- Cross tube in a sweeper's body frame. It holds the foot of the fan's bulkhead, one end of the electronics case and two body posts.
- Positions are measured from the vehicle's centreline, right positive.
- It rests on two 25 mm beams centred at ±190 mm.
- Posts, 25 mm square, stand on it at ±420 mm. Each brings about 100 N, times 2.5 on bumps.
- Bulkhead: three level M6 bolts, fore and aft, at −60, 130 and 330 mm. The fan ahead of them pulls with about 70 N.
- Electronics case: two upright M6 bolts at −335 and −155 mm.
- The side skins' inner faces are at ±438 mm.
- Dry side of the body, some damp.
- 50 a year, in a frame of mild steel.

The posts stand 230 mm outside the supporting beams. On a bump each bends the tube by 100 N × 2.5 × 0.23 m = 57 Nm. A 25 × 25 × 2 tube takes that at 47 MPa, or about 72 at an upright bolt hole between the beams, and its width matches the posts.

At 865 mm long it ends flush with the posts' outer faces, 5 mm inside the skins.

The M6 bolts pass right through, and tightening them would crush a 2 mm wall. The five cross holes are therefore 10.2 mm, wide enough for a steel sleeve to be welded in and dressed flush. Three run level and two upright, at least 95 mm apart, so no two meet.

It is S235 box tube, sawn, drilled, welded into the body frame and then powder coated.

The part in CadQuery (millimetres):

```python
"""Bulkhead tube. The origin is its middle, on the vehicle's centreline; y runs to the vehicle's right, x rearward and z up."""

import cadquery as cq

TUBE, TUBE_WALL = 25, 2
TUBE_SLEEVE = 10.2
FRAME_X = 420
BULKHEAD_BOLTS = (-60, 130, 330)
CASE_AT = (-245, 602)


def make_tube(width, height, wall, length, upright=(), level=()):
    """Box tube along y, about its middle. Holes are (y, diameter): through upright or through level."""
    bore = cq.Workplane("XY").box(width - 2 * wall, length, height - 2 * wall).edges("|Y").fillet(0.5 * wall)
    tube = cq.Workplane("XY").box(width, length, height).edges("|Y").fillet(1.5 * wall).cut(bore)
    for y, d in upright:
        tube = tube.cut(cq.Workplane("XY").moveTo(0, y).circle(d / 2).extrude(height, both=True))
    for y, d in level:
        tube = tube.cut(cq.Workplane("YZ").moveTo(y, 0).circle(d / 2).extrude(width, both=True))
    return tube


CROSS_HALF = FRAME_X + TUBE / 2
CASE_BOLTS = [CASE_AT[0] + u for u in (-90, 90)]
upright = [(x, TUBE_SLEEVE) for x in CASE_BOLTS]
level = [(x, TUBE_SLEEVE) for x in BULKHEAD_BOLTS]

result = make_tube(TUBE, TUBE, TUBE_WALL, 2 * CROSS_HALF, upright, level)
```
